Under one side of a vacuum oven's hot chamber, a support has to carry the weight down to two cool floor rails while passing as little heat as possible. Take the front rail's M6 bolt, at the rail's top face, as datum: the rear rail's bolt is 477 mm back, and the chamber rests on two stiffening hoops, 30 wide, whose undersides are 84.8 up at 25 and 345 back, each with a downward M6 stud, 7.5 mm across at its collar, 32 mm inboard of the bolts. Floor insulation 76 mm thick fills the space from 28.8 up and may be notched at the hoops, and a rear batt needs a ledge at that same height from 434 back; each hoop presses down with up to 200 N, the chamber warms by some 200 °C and must be free to grow, an M4 earth lead is attached, and 600 are built a year.

Heat and growth shape this part more than the weight does. It is 2 mm 304 stainless, laser cut and folded, because stainless conducts poorly and doesn't rust when hot.

Below the insulation runs a beam from rail to rail, 28.8 mm high, with a foot folded outward for the bolts. Its upper edge is the ledge for the rear batt. Only two posts, each 30 mm wide, rise through the insulation to the hoops. With a drop of 150 °C along its 56 mm, one post passes about 16 × 0.00006 × 150 / 0.056 = 2.6 W. A full-height wall would carry heat along its whole length.

The post tops are folded inward to form seats under the hoops. The front seat has a round 8 mm hole, which fixes the chamber's place. Between the posts the chamber grows by 320 × 0.000017 × 200 = 1.1 mm, so the rear seat has a slot 11 mm long, and the stud can slide in it.

Foot holes of 7.5 mm let the M6 bolts find the rails.

The folded sheet alone would have nothing to hold the earth lead, so an M4 x 16 stainless stud is welded to the beam's outer face, 400 mm back from the datum and 16.8 mm up. There it lies below the insulation, and 14.8 mm above the foot's upper face, which leaves room for a spanner on its nuts.

CAD program (OpenSCAD, mm):

```openscad
// Near support. The origin is the middle of the chamber's front face, with x to the back and z up;
// the front rail's bolt, at the rail's top face, lies at (26, -165, -260.3).

$fn = 96;

SHEET = 1.2;
CAB_D = 577;
CAB_H = 553;
FOOT_H = 15;
BOTTOM = FOOT_H;
MID_Z = FOOT_H + CAB_H / 2;
FLOOR = BOTTOM + SHEET;
FREE_HOLE_6 = 7.5;
WELD_STUD_HOLE = 8;
RAIL_XS = [50, CAB_D - 50];
RAIL_W = 28;
RAIL_H = 15;
RAIL_TOP = FLOOR + RAIL_H;
FLANGE_X = 24;
BORE = 305;
WALL = 3;
HALF = BORE / 2 + WALL;
HOOP_XS = [51, 211, 371];
HOOP_H = 20;
SUPPORT_T = 2;
SUPPORT_Y = 148;
SUPPORT_STUD_Y = 133;
SUPPORT_BOLT_Y = 165;
SUPPORT_POST = 30;
SUPPORT_XS = [HOOP_XS[0], HOOP_XS[2]];
SUPPORT_EDGE = 10;
SUPPORT_SLOT = 11;
EARTH_AT = [400, 16.8];  // behind and above the front rail's bolt
EARTH_STUD_D = 4;
EARTH_STUD_L = 16;
WELD_COLLAR = 1.5;  // the stud's collar is so much wider than its thread
WELD_COLLAR_T = 0.8;
WOOL = 76;
eps = 0.01;

// Unit normal to the left of the way from a to b.
function left(a, b) = let (d = b - a) [-d.y, d.x] / norm(d);

// The line moved d to its left, with its square corners rounded about the centres of the folds.
function folded_side(line, t, r, d) =
    let (n = len(line) - 1, steps = $fn / 4)
    [
        line[0] + left(line[0], line[1]) * d,
        for (k = [1 : n - 1])
            let (
                a = left(line[k - 1], line[k]),
                b = left(line[k], line[k + 1]),
                s = sign(a.x * b.y - a.y * b.x),
                face_r = s > 0 ? r + t : r,
                centre = line[k] + s * face_r * (a + b)
            )
            for (i = [0 : steps])
                let (w = 90 * i / steps)
                centre - s * (face_r - s * d) * (a * cos(w) + b * sin(w)),
        line[n] + left(line[n - 1], line[n]) * d
    ];

// Section of a sheet with square folds of inside radius r: one face follows the line, the metal lies to its left.
module folded(line, t, r) {
    face = folded_side(line, t, r, 0);
    back = folded_side(line, t, r, t);
    polygon(concat(face, [for (i = [len(back) - 1 : -1 : 0]) back[i]]));
}

module slot(length, width) {
    hull()
        for (side = [-1, 1])
            translate([side * (length - width) / 2, 0])
                circle(d = width);
}

// Hole square to z, that deep to each side.
module hole(d, depth = 4) {
    cylinder(d = d, h = 2 * depth, center = true);
}

// A beam from rail to rail; only two narrow posts reach the hot chamber. The rear slot lets the chamber grow.
module far_support() {
    foot = RAIL_TOP - MID_Z;
    beam = -HALF - WOOL;
    seat = -HALF - HOOP_H;
    x0 = RAIL_XS[0] - FLANGE_X - RAIL_W / 2;
    x1 = RAIL_XS[1] - FLANGE_X + RAIL_W / 2;
    under = seat - SUPPORT_T;

    difference() {
        translate([x0, 0, 0])
            rotate([90, 0, 90])
                linear_extrude(x1 - x0)
                    folded([
                        [SUPPORT_STUD_Y - SUPPORT_EDGE, under],
                        [SUPPORT_Y, under],
                        [SUPPORT_Y, foot],
                        [SUPPORT_BOLT_Y + SUPPORT_EDGE, foot]
                    ], SUPPORT_T, SUPPORT_T);

        translate([0, HALF, 0])
            rotate([90, 0, 0])
                linear_extrude(HALF)
                    difference() {
                        translate([x0 - eps, beam])
                            square([x1 - x0 + 2 * eps, seat - beam + eps]);
                        for (x = SUPPORT_XS)
                            translate([x, seat])
                                square([SUPPORT_POST, 2 * WOOL], center = true);
                    }

        translate([SUPPORT_XS[0], SUPPORT_STUD_Y, seat])
            hole(WELD_STUD_HOLE);
        translate([SUPPORT_XS[1], SUPPORT_STUD_Y, under - eps])
            linear_extrude(SUPPORT_T + 2 * eps)
                slot(SUPPORT_SLOT, WELD_STUD_HOLE);
        for (x = RAIL_XS)
            translate([x - FLANGE_X, SUPPORT_BOLT_Y, foot])
                hole(FREE_HOLE_6);
    }
}

// Weld stud for the earth lead, on the beam's outer face. Its M4 thread is drawn plain.
module earth_stud() {
    r = EARTH_STUD_D / 2;
    collar_r = r + WELD_COLLAR / 2;

    translate([RAIL_XS[0] - FLANGE_X + EARTH_AT.x, SUPPORT_Y + SUPPORT_T, RAIL_TOP - MID_Z + EARTH_AT.y])
        rotate([-90, 0, 0])
            rotate_extrude()
                polygon([
                    [0, -eps],
                    [collar_r, -eps],
                    [collar_r, WELD_COLLAR_T],
                    [r, WELD_COLLAR_T],
                    [r, EARTH_STUD_L - 0.5],
                    [r - 0.5, EARTH_STUD_L],
                    [0, EARTH_STUD_L]
                ]);
}

// The near support is the far one's mirror image, with the earth stud added.
mirror([0, 1, 0]) {
    far_support();
    earth_stud();
}
```
